Design the outlet end of a coolant strainer's shell. The shell is 316 tube, 114.3 mm outside and 108.3 inside; the outlet tube, 76.1 mm outside with a 3 mm wall, starts up to 20 mm beyond the shell's end on the same axis. Both joints are permanent. A removable element pushes its nose into this part and must seal there without anyone reaching in. The nose is 80.8 mm across. Its O-ring has a 2.5 mm cord on a 76.6 mm groove floor, centred 5.5 mm from the tip, and the tip may stand up to 2 mm off its stop. A collar 17 mm behind the tip guides the nose to within 1.15 mm of centre. Rated pressure is 10 bar, with 25% glycol at up to 66 °C. Two per manifold make 800 a year.

The seal depends on a round, smooth bore, which welded tube does not offer, so the part is turned from 316 with socket and outlet bore in one chucking.

The socket is 81 mm across. That leaves 2.2 mm for the 2.5 mm cord, a 12% squeeze. It reaches 16 mm into the shell, just short of the nose's collar, and its first 11.5 mm are straight. The ring's groove ends at most 9.2 mm from the floor, so it always seals on the straight part.

Nobody can steer the nose, so the mouth opens at 20° to 84.3 mm. The free ring is 81.6 mm across; 1.15 mm off centre it reaches 41.95 mm radius, inside the mouth's 42.1.

Outside, a 5 mm rim matches the shell for its weld. A cone then leads to a short neck at tube size, 14 mm from the shell, for the outlet's butt weld.

The part in CadQuery (millimetres):

```python
"""Shell end 76."""

from math import radians, tan
import cadquery as cq

T76_OD, T76_WALL = 76.1, 3
SHELL_OD = 114.3
END_L = 14
END_RIM = 5
SOCKET_D, SOCKET_L, SOCKET_WALL, LEAD_L, LEAD_ANGLE = 81, 16, 5.5, 4.5, 20


def bore(od, wall):
    """Inside radius of a tube."""
    return od / 2 - wall


def shell_end_profile(od, wall):
    """Its bored socket takes an element's nose, and leads the ring in."""
    r = SOCKET_D / 2
    return [
        (r + SOCKET_WALL, -SOCKET_L),
        (r + SOCKET_WALL, 0),
        (SHELL_OD / 2, 0),
        (SHELL_OD / 2, END_RIM),
        (od / 2, END_L - 4),
        (od / 2, END_L),
        (bore(od, wall), END_L),
        (bore(od, wall), 0),
        (r, 0),
        (r, LEAD_L - SOCKET_L),
        (r + LEAD_L * tan(radians(LEAD_ANGLE)), -SOCKET_L),
    ]


result = (
    cq.Workplane("XZ")
    .polyline(shell_end_profile(T76_OD, T76_WALL))
    .close()
    .revolve(360, (0, 0, 0), (0, 1, 0))
)
```
